- Body of a vacuum pump's gas ballast valve: it admits room air when a knob is opened and blocks backflow with a ball. 1,000 a year.
- Heights are from its face on the sealing washer, along the valve's axis.
- Cover: M10 × 1 thread, 13 mm deep, in a 20 mm round recess. The washer is 10 × 16 mm, 0.9 mm thick when tight.
- Ball: 5 mm, pushed up by a 4 mm spring.
- Spindle: M8 × 1, threaded from 10.8 to 18 mm when shut. Its 4.5 mm rubber disc seals on a flat at 1.5 mm. Its 6.4 mm collar ends at 4.2 mm, below a 4 mm waist, and must meet a 2 × 10 mm cross pin after 2 mm of lift.
- Knob: skirt from 5.5 mm up, bore 13.85 mm at 13 mm height, hub from 19 mm. An O-ring, 11.2 × 1.5 mm, gives it friction there.
- Sees vacuum, damp air and warm oil.

One body must hold two seats in line, so both are turned on one axis from 17 mm hexagon brass bar, then nickel plated. Brass cuts cleanly at the seats and stands damp air. The hexagon covers the washer and fits the 20 mm recess.

From below, a 5.5 mm bore ends in a 118° cone, on which the ball seats. Air passing the ball has 4.1 mm², more than the 1.8 mm² of the 1.5 mm orifice above it. The orifice opens in a flat floor at 1.5 mm, where the rubber disc seals.

A 1.5 mm side hole at 6.5 mm lets air in under the knob's skirt. The pin's hole lies 3.1 mm off the axis at 7.2 mm height: the pin clears the waist by 0.1 mm and stops the collar after 2 mm.

The 13 mm stem ends at 17 mm, short of the knob's hub. Its groove, 11.4 mm in diameter, leaves the O-ring 1.23 mm of its 1.5 mm, an 18% squeeze. A relief behind the M10 thread lets the hexagon seat fully.

CAD program (CadQuery, mm):

```python
"""Ballast body."""

from math import cos, radians, tan
import cadquery as cq

PORT_D = 10
PORT_L = 12
HEX_AF, HEX_H, STEM_D, STEM_TOP, SEAT_Z = 17, 4.5, 13, 17, 1.5
FRICTION_R, FRICTION_Z, AIR_HOLE_Z = 5.7, 13, 6.5
SPINDLE_D = 8
SPINDLE_THREAD = 8.5
COLLAR_Z = 4.2
WAIST_R = 2
BALLAST_TURNS = 2
STOP_PIN_D = 2
STOP_PIN = (WAIST_R + 0.1 + STOP_PIN_D / 2, 0, COLLAR_Z + BALLAST_TURNS + STOP_PIN_D / 2)
BALL_BORE = 5.5
BALL_SEAT = -1
ORIFICE_D = 1.5


def turned(profile):
    """A body of revolution from (radius, z) corners."""
    return cq.Workplane("XZ").polyline(profile).close().revolve(360, (0, 0, 0), (0, 1, 0))


def port_stub(length=PORT_L, d=PORT_D):
    """Profile of a threaded stub under z = 0, with its chamfer and relief."""
    r = d / 2
    return [(r - 0.7, -length), (r, 0.7 - length), (r, -2), (r - 0.7, -2), (r - 0.7, 0)]


BALL_MOUTH = [(BALL_BORE / 2 + 0.75, -PORT_L), (BALL_BORE / 2, 0.75 - PORT_L)]

cone = BALL_SEAT + (BALL_BORE - ORIFICE_D) / 2 / tan(radians(59))
r, core = STEM_D / 2, SPINDLE_D / 2 - 0.5

stem = turned([(0, -PORT_L), *port_stub(), (r, 0), (r, FRICTION_Z - 1), (FRICTION_R, FRICTION_Z - 1),
               (FRICTION_R, FRICTION_Z + 1), (r, FRICTION_Z + 1), (r, STEM_TOP - 0.5), (r - 0.5, STEM_TOP), (0, STEM_TOP)])
bore = turned([(0, -PORT_L), *BALL_MOUTH, (BALL_BORE / 2, BALL_SEAT), (ORIFICE_D / 2, cone), (ORIFICE_D / 2, SEAT_Z),
               (core, SEAT_Z), (core, STEM_TOP), (0, STEM_TOP)])
thread = cq.Workplane("XY", origin=(0, 0, STEM_TOP)).circle(SPINDLE_D / 2).extrude(-SPINDLE_THREAD)
air_hole = cq.Workplane("XZ", origin=(0, 0, AIR_HOLE_Z)).circle(ORIFICE_D / 2).extrude(-r)
stop_pin = cq.Workplane("XZ", origin=STOP_PIN).circle(STOP_PIN_D / 2).extrude(r, both=True)

result = (
    cq.Workplane("XY")
    .polygon(6, HEX_AF / cos(radians(30)))
    .extrude(HEX_H)
    .union(stem)
    .cut(bore)
    .cut(thread)
    .cut(air_hole)
    .cut(stop_pin)
)
```
